With this knob the user frees a syringe pump's pusher from its screw, by turning it 110 degrees with finger and thumb, often in gloves. It needs about 130 N mm. It sits above the pusher, whose top face is the datum, on a 5 mm stem that ends 13.6 mm up. A 2.5 x 12 mm pin through the stem, 10.8 up, joins the two. A spring 8.5 mm outside, around the stem, pushes the knob up at a height of 8 mm with 42 to 51 N. In use the knob sinks by 1.8 mm. Large plungers rise past the pusher's face, so nothing may reach further than 8 mm from the stem's axis. It is wiped with ethanol. Quantity: 300 a year, with no money for a mould.

At 300 a year without a mould, I mill the knob from black ABS, upside down, so that skirt, ribs and rim are all steps seen from below. The body is 13.5 mm across and 12 high. Six ribs of 1.5 mm radius give gloved fingers a hold, and a 15 mm rim at the top stays 0.5 mm inside the limit. At the rim 130 N mm is about 17 N.

Underneath, a seat 9 mm wide and 3.5 deep centres the spring, and a 5.05 mm bore 9.1 deep ends on the stem. The pin's hole comes out between two ribs, and the 12 mm pin stays below the surface. The 1.5 mm of plastic between spring seat and pin is squeezed, not pulled, which suits ABS under a constant load. The skirt stands 4.5 mm above the pusher and still clears it by 2.7 when the knob is down.

The model, in build123d:

```python
"""Release knob, drawn upright from its lower end: z = 0 lies 4.5 above the pusher's top face.

SCREW_Z, STEM_Z and KNOB_Z are heights in the whole pump, where that face is at 74.
"""

from build123d import *

SCREW_Z = 21
NUT_Z = (-6.5, 10.5)
LIP_H = 2
STEM_L = 60
STEM_HEAD_H = 1.9
PIN_D = 2.5
STEM_Z = SCREW_Z + NUT_Z[1] - LIP_H - STEM_HEAD_H
KNOB_Z = 78.5
KNOB_D = 13.5
KNOB_H = 12
KNOB_RIM_D = 15
KNOB_RIM_H = 1.5
RIBS, RIB_R, RIB_AT, RIB_FROM = 6, 1.5, 5.9, 3.5
SEAT_D, SEAT_DEEP, KNOB_BORE, KNOB_BORE_DEEP, KNOB_PIN_Z = 9, 3.5, 5.05, STEM_Z + STEM_L - KNOB_Z, 6.3
UP = (Align.CENTER, Align.CENTER, Align.MIN)
DOWN = (Align.CENTER, Align.CENTER, Align.MAX)


def facing(at, way, x_dir=None):
    """A place whose z axis points that way."""
    return Plane(origin=at, x_dir=x_dir, z_dir=way).location


KNOB_PIN_WAY = Vector(1, 0, 0).rotate(Axis.Z, 180 / RIBS)


def rib_outline():
    with BuildSketch() as outline:
        Circle(KNOB_D / 2)
        with PolarLocations(RIB_AT, RIBS):
            Circle(RIB_R)
    return outline.sketch


with BuildPart() as knob:
    Cylinder(KNOB_D / 2, KNOB_H, align=UP)
    with BuildSketch(Plane.XY.offset(RIB_FROM)):
        add(rib_outline())
    extrude(amount=KNOB_H - RIB_FROM)
    with Locations((0, 0, KNOB_H)):
        Cylinder(KNOB_RIM_D / 2, KNOB_RIM_H, align=DOWN)
    Hole(SEAT_D / 2, SEAT_DEEP)
    Hole(KNOB_BORE / 2, KNOB_BORE_DEEP)
    with Locations(facing((0, 0, KNOB_PIN_Z), KNOB_PIN_WAY)):
        Hole(PIN_D / 2)

result = knob.part
```
